The centre section of a warehouse vehicle holds two gear drives and hanging cables. It is open underneath and needs a cover against dirt and floor debris.

Datum: vehicle centre, x across, y along, z up from the floor.
- Two steel bars, 25 mm square and 570 mm long, run across at y ±172.5. Their undersides are at z 22.
- The bars have cross holes at mid-height at x 0, ±124 and ±247; nothing may break into these.
- Two 10 mm side plates, outer faces at x ±295, end at the same height.
- Close the whole area out to the plates' outer faces and to y ±185.
- The tyres' inner faces are at x ±320.
- Keep at least 15 mm above the floor, with nothing hanging down to catch.
- It carries only its own weight and must come off from below for service.
- 100 a year.

This is a flat cover with almost no load, so I laser cut it from 3 mm aluminium 5052: 590 × 370 mm and about 1.8 kg, which one person can hold up while screwing. Its underside is 19 mm above the floor.

Eight countersunk M4 screws go up into the bars, at x ±70 and ±210. Those places lie between the bars' cross holes, so the threads can run deep without meeting one.

The heads must be flush. Their countersink is 8.96 mm across and narrows to a 4.5 mm hole, so it is 2.2 mm deep. A 2 mm sheet would be cut right through; 3 mm leaves a short cylindrical land. The corners have a 5 mm radius for handling.

The part in build123d (millimetres):

```python
"""Belly panel. x and y are the vehicle's; z = 0 is the panel's underside, 19 mm above the floor."""

import math
from collections import namedtuple
from build123d import *

def tan(degrees):
    return math.tan(math.radians(degrees))


Z = Vector(0, 0, 1)
BOTH = (1, -1)
ON_BASE = (Align.CENTER, Align.CENTER, Align.MIN)
TAP_DRILL = {3: 2.5, 4: 3.3, 5: 4.2, 6: 5, 8: 6.8, 10: 8.5, 12: 10.2}
CLEAR = {3: 3.4, 4: 4.5, 5: 5.5, 6: 6.6, 8: 9, 10: 11, 12: 13.5}
SUNK_HEAD = {4: (8.96, 2.5), 6: (13.44, 4), 8: (17.92, 5)}  # ISO 10642
TUBE = 25
CENTRE_Y = 185  # half the cover's length along y
DECK_SCREW = CENTRE_Y - TUBE / 2
PLATE_X = 285
PLATE_T = 10
BELLY_T, BELLY_SCREW_X = 3, (-210, -70, 70, 210)
Bore = namedtuple("Bore", "at along d depth thread countersink reamed", defaults=(0, 0, False))


def facing(at, way):
    """The place at a point whose z axis points that way."""
    return Plane(origin=Vector(at), z_dir=Vector(way)).location


def first_drill(bore):
    """Diameter and depth of the drill that goes before a tap or a reamer."""
    return (round(bore.d - 0.2, 1), bore.depth + 1) if bore.reamed else (TAP_DRILL[bore.d] if bore.thread else bore.d, bore.depth)


def point_length(d):
    return d / 2 / tan(59)


def drill(bores):
    """Cuts the holes into the part in hand."""
    for bore in bores:
        core, depth = first_drill(bore)
        with Locations(facing(bore.at, bore.along)):
            Cylinder(core / 2, depth, align=ON_BASE, mode=Mode.SUBTRACT)
            with Locations((0, 0, depth)):
                Cone(core / 2, 0, point_length(core), align=ON_BASE, mode=Mode.SUBTRACT)
            if bore.thread or bore.reamed:
                Cylinder(bore.d / 2, bore.thread or bore.depth, align=ON_BASE, mode=Mode.SUBTRACT)
            if bore.countersink:
                Cone(bore.countersink / 2, 0, bore.countersink / 2, align=ON_BASE, mode=Mode.SUBTRACT)


BELLY_SCREWS = [(x, b * DECK_SCREW) for x in BELLY_SCREW_X for b in BOTH]
BELLY_BORES = [Bore((*p, 0), Z, CLEAR[4], BELLY_T + 1, countersink=SUNK_HEAD[4][0]) for p in BELLY_SCREWS]


def belly_blank():
    with BuildSketch() as blank:
        RectangleRounded(2 * (PLATE_X + PLATE_T), 2 * CENTRE_Y, 5)
    return blank.sketch


blank = belly_blank()
thickness = BELLY_T
bores = BELLY_BORES

with BuildPart() as part:
    extrude(blank, amount=thickness, dir=Z)
    drill(bores)

result = part.part
```
